An oil-filled thruster motor has a wiring pocket on its top, 36 × 36 mm, in the middle of a flat seat of 52 × 52 mm with M3 threads at 42 mm centres both ways; this part closes it over a 1.5 mm nitrile gasket. The pocket is the drive's highest point, so air must be let out here through a G1/8 screw plug with an 8 mm thread. The oil stands at most 0.5 bar above the surrounding sea water, and everything must stay within 15 mm of the seat. A year's need is 12.

The load is slight: 0.05 MPa on 36 × 36 mm pushes outward with 65 N, or 16 N a screw. What sets the thickness is the bleed port. At 6 mm the plate holds more than six turns of the G1/8 thread, and is stiff enough to press the gasket evenly between screws only 42 mm apart.

A flat plate then does everything, so it is laser-cut from 6061-T6, drilled and tapped in a jig, and anodised against the sea. No lip or spigot is needed, because the four screws place it.

The outline matches the seat, 52 × 52 mm with 3 mm corners, and four 3.4 mm holes pass the M3 screws. The G1/8 thread is in the centre and goes right through, so air from the pocket reaches it. With gasket and plug head the cover stands about 10 mm off the seat.

The model, in OpenSCAD:

```openscad
// Motor cover.

$fn = 96;

G_EIGHTH = 9.73;  // pipe thread, ISO 228
CLEARANCE_3 = 3.4;  // ISO 273, medium
HATCH = [14, 66];
HATCH_HALF = 26;
HATCH_COVER = 6;

eps = 0.01;

function length(span) = span[1] - span[0];

function corners(size, margin = 5) =
    [for (sx = [-1, 1], sy = [-1, 1]) [sx * (size[0] / 2 - margin), sy * (size[1] / 2 - margin)]];

HATCH_SIZE = [length(HATCH), 2 * HATCH_HALF];
HATCH_HOLES = corners(HATCH_SIZE);

module rectangle_rounded(size, r) {
    offset(r = r)
        square([size[0] - 2 * r, size[1] - 2 * r], center = true);
}

module cover() {
    difference() {
        linear_extrude(HATCH_COVER)
            difference() {
                rectangle_rounded(HATCH_SIZE, 3);
                for (p = HATCH_HOLES)
                    translate(p)
                        circle(d = CLEARANCE_3);
            }
        // the drive is bled here, at its highest point
        translate([0, 0, -eps])
            cylinder(d = G_EIGHTH, h = HATCH_COVER + 2 * eps);
    }
}

cover();
```
